This box holds the motor and gears of one wheel drive in a toy robot. Coordinates start at the wheel axis (x back, y up) and the drive's middle plane (z outward). A plate closes it at z = 1.4. Three steel pins, 2 mm across and ending at z = 16, stand at (16, -7.5), (23, 1.6) and (12, 5); on them run gears 17.8 mm across and 5.7 mm long, from z = 1.9, 4.9 and 7.9. At (0, 0) a 20.8 mm gear fills z = 10.9 to 13.6, and its 7.3 mm shaft leaves outward. The motor, 20 mm across with flats 15 mm apart, fills z = 6.7 to 31.7 at (16, -19); its rear boss and wires need a way out. The case's wall is at z = 34.3, and its two screw posts end at z = 3.4, at (-1.5, -15.2) and (-2.5, 15.2). The pins take up to 10 N sideways. 50,000 a year.

The gears need a wide, shallow room and the motor a narrow, deep one, so the box is a stepped cup. Its well reaches z = 14.2, and only the motor's pocket goes on to 31.7. The walls are about 1.1 mm. One core forms the whole inside, so gear centres and motor seat come from the same steel.

ABS shrinks little and evenly, which matters for centre distances; loads of 10 N are small for it. The pins press into blind seats, 1.97 mm across and 2.2 mm deep, that also shut them in. A post round each pin comes down to 0.3 mm above its gear.

The output shaft runs in a 7.5 mm bore with a lead-in, so the shaft finds its way in. The motor's pocket narrows to 0.02 mm a side at its rear end, and an opening there lets out boss, tags and wires. Two ears, 2 mm thick, lie between plate and screw posts, with 2.5 mm holes for the screws.

The part in FreeCAD (millimetres):

```python
"""Gearbox A."""

import math

import FreeCAD as App
import Part
from FreeCAD import Vector

GAP = 0.1
DRAFT = 0.7
SCREW_CLEAR = 2.5
MODULE = 0.5
PINION_TEETH, WHEEL_TEETH, OUTPUT_TEETH = 12, 34, 40
STAGE, LAST_STAGE = MODULE * (PINION_TEETH + WHEEL_TEETH) / 2, MODULE * (PINION_TEETH + OUTPUT_TEETH) / 2
GEAR_FIRST_Z = 1.9
GEAR_STEP = 3
GEAR_LONG = 5.7
GEAR_PIN = 2
GEAR_PIN_LONG = 32
OUTPUT_D = 7.2
MOTOR_AT = (16, -19)
MOTOR_Z = 6.7
MOTOR_D = 20
MOTOR_FLAT = 15
MOTOR_LONG = 25
WELL = ((-11, -5), (-5, -11), (5.8, -11), (5.8, -26.7), (26.2, -26.7), (26.2, -9), (32.5, -4.5), (32.5, 6.5), (24.5, 12), (17.5, 14.3), (7, 14.3), (2, 11), (-5, 11), (-11, 5))
PLATE_Z, WELL_Z, BOX_WALL, EAR_Z, GEARBOX_EARS = 1.4, 14.2, 1.2, 3.4, ((-1.5, -15.2), (-2.5, 15.2))
UP = Vector(0, 0, 1)
SLOPE = math.tan(math.radians(DRAFT))


def polar(length, angle, start=(0, 0)):
    return (start[0] + length * math.cos(math.radians(angle)), start[1] + length * math.sin(math.radians(angle)))


def bearing(a, b):
    return math.degrees(math.atan2(b[1] - a[1], b[0] - a[0]))


def apex(a, from_a, b, from_b):
    """The corner of a triangle, to the left of the line from a to b."""
    base = math.dist(a, b)
    return polar(from_a, bearing(a, b) + math.degrees(math.acos((from_a ** 2 + base ** 2 - from_b ** 2) / (2 * from_a * base))), a)


FIRST_AT = polar(STAGE, 90, MOTOR_AT)
SECOND_AT = polar(STAGE, 52.5, FIRST_AT)
GEARS_AT = (FIRST_AT, SECOND_AT, apex((0, 0), LAST_STAGE, SECOND_AT, STAGE))
GEARS_Z = tuple(GEAR_FIRST_Z + k * GEAR_STEP for k in range(4))


def turned(*profile):
    """A solid of revolution about z through (radius, z)."""
    points = [Vector(r, 0, z) for r, z in profile]
    face = Part.Face(Part.makePolygon(points + points[:1]))
    return face.revolve(Vector(0, 0, 0), UP, 360)


def post(d, start, end):
    """A drafted round boss on z: d across at start, narrower at end."""
    return turned((0, start), (d / 2, start), (d / 2 - SLOPE * abs(end - start), end), (0, end))


def well_outline(more, z):
    """The well's outline at height z, its corners rounded by 2, then grown by more."""
    arcs = []
    for a, p, b in zip(WELL[-1:] + WELL[:-1], WELL, WELL[1:] + WELL[:1]):
        a, p, b = Vector(*a, z), Vector(*p, z), Vector(*b, z)
        # outward normals of the two sides, and the direction between them
        n1 = (p - a).cross(UP).normalize()
        n2 = (b - p).cross(UP).normalize()
        out = (n1 + n2).normalize()
        r = math.copysign(2, n1.cross(n2).z)      # negative in an inner corner
        centre = p - out * (r / n1.dot(out))
        arcs.append([centre + n * (r + more) for n in (n1, out, n2)])
    edges = []
    for arc, following in zip(arcs, arcs[1:] + arcs[:1]):
        edges.append(Part.Arc(*arc).toShape())
        edges.append(Part.LineSegment(arc[2], following[0]).toShape())
    return Part.Wire(edges)


def drafted_well(more, start, end):
    """The well's outline drawn along z from start to end; it narrows by the draft."""
    return Part.makeLoft([well_outline(more, start), well_outline(more - SLOPE * (end - start), end)], True, True)


def drafted_motor(more, start, end):
    """The motor's section drawn along z from start to end; it narrows by the draft."""
    x, y = MOTOR_AT
    less = more - SLOPE * (end - start)
    barrel = Part.makeCone(MOTOR_D / 2 + more, MOTOR_D / 2 + less, end - start, Vector(x, y, start))
    barrel.rotate(Vector(x, y, 0), UP, 90)      # the seam goes where the flats cut it off
    low, high = MOTOR_FLAT / 2 + more, MOTOR_FLAT / 2 + less
    points = [Vector(x - MOTOR_D, y + dy, z) for dy, z in ((-low, start), (low, start), (high, end), (-high, end))]
    flats = Part.Face(Part.makePolygon(points + points[:1])).extrude(Vector(2 * MOTOR_D, 0, 0))
    return barrel.common(flats)


def gearbox_ear(x, y, wide=5.2):
    r = wide / 2
    inner = y - math.copysign(4, y)
    a, b = Vector(x - r, y, PLATE_Z), Vector(x - r, inner, PLATE_Z)
    c, d = Vector(x + r, inner, PLATE_Z), Vector(x + r, y, PLATE_Z)
    outline = Part.Wire([
        Part.LineSegment(a, b).toShape(),
        Part.Arc(b, Vector(x, inner - math.copysign(r, y), PLATE_Z), c).toShape(),
        Part.LineSegment(c, d).toShape(),
        Part.Arc(d, Vector(x, y + math.copysign(r, y), PLATE_Z), a).toShape(),
    ])
    return Part.Face(outline).extrude(Vector(0, 0, EAR_Z - PLATE_Z))


def gearbox_room():
    """What the core forms: the gears' well and the motor's pocket."""
    mouth, back = WELL_Z - 1, MOTOR_Z + MOTOR_LONG
    return drafted_well(0.16, PLATE_Z, WELL_Z).fuse(drafted_motor(0.02 + SLOPE * (back - mouth), mouth, back))


def make_gearbox_a():
    back, floor = MOTOR_Z + MOTOR_LONG, WELL_Z + BOX_WALL
    seat, pin_stop, bore = GEAR_PIN / 2 - 0.015, GEAR_PIN_LONG / 2 + GAP, OUTPUT_D / 2 + 0.16
    part = drafted_well(BOX_WALL + 0.1, PLATE_Z, floor)
    part = part.fuse(drafted_motor(BOX_WALL + 0.1, floor - 0.5, back + BOX_WALL))
    for x, y in GEARBOX_EARS:
        part = part.fuse(gearbox_ear(x, y))
    part = part.cut(gearbox_room())
    corner = Vector(MOTOR_AT[0] - 13 / 2, MOTOR_AT[1] + 2.2 - MOTOR_FLAT / 2, back)
    part = part.cut(Part.makeBox(13, MOTOR_FLAT, 3, corner))      # for the motor's rear boss, tags and wires
    for at, z in zip(GEARS_AT, GEARS_Z):
        move = Vector(*at, 0)
        part = part.fuse(post(4.8, floor, z + GEAR_LONG + 0.3).translated(move))
        part = part.fuse(post(4.6, floor - 0.2, pin_stop + 1).translated(move))      # the blind seats shut the pins in
        pin = turned((0, 0), (seat + 0.45, 0), (seat + 0.25, pin_stop - 2.5), (seat, pin_stop - 2.2), (seat, pin_stop), (0, pin_stop))
        part = part.cut(pin.translated(move))
    part = part.fuse(post(OUTPUT_D + 3, floor + 1.4, WELL_Z - 0.3))
    part = part.cut(turned((0, WELL_Z - 0.3), (bore + 0.5, WELL_Z - 0.3), (bore, WELL_Z + 0.2), (bore, floor + 2), (0, floor + 2)))
    for x, y in GEARBOX_EARS:
        part = part.cut(Part.makeCylinder(SCREW_CLEAR / 2, 10, Vector(x, y, -5)))
    return part.removeSplitter()


result = make_gearbox_a()
Part.show(result)
```
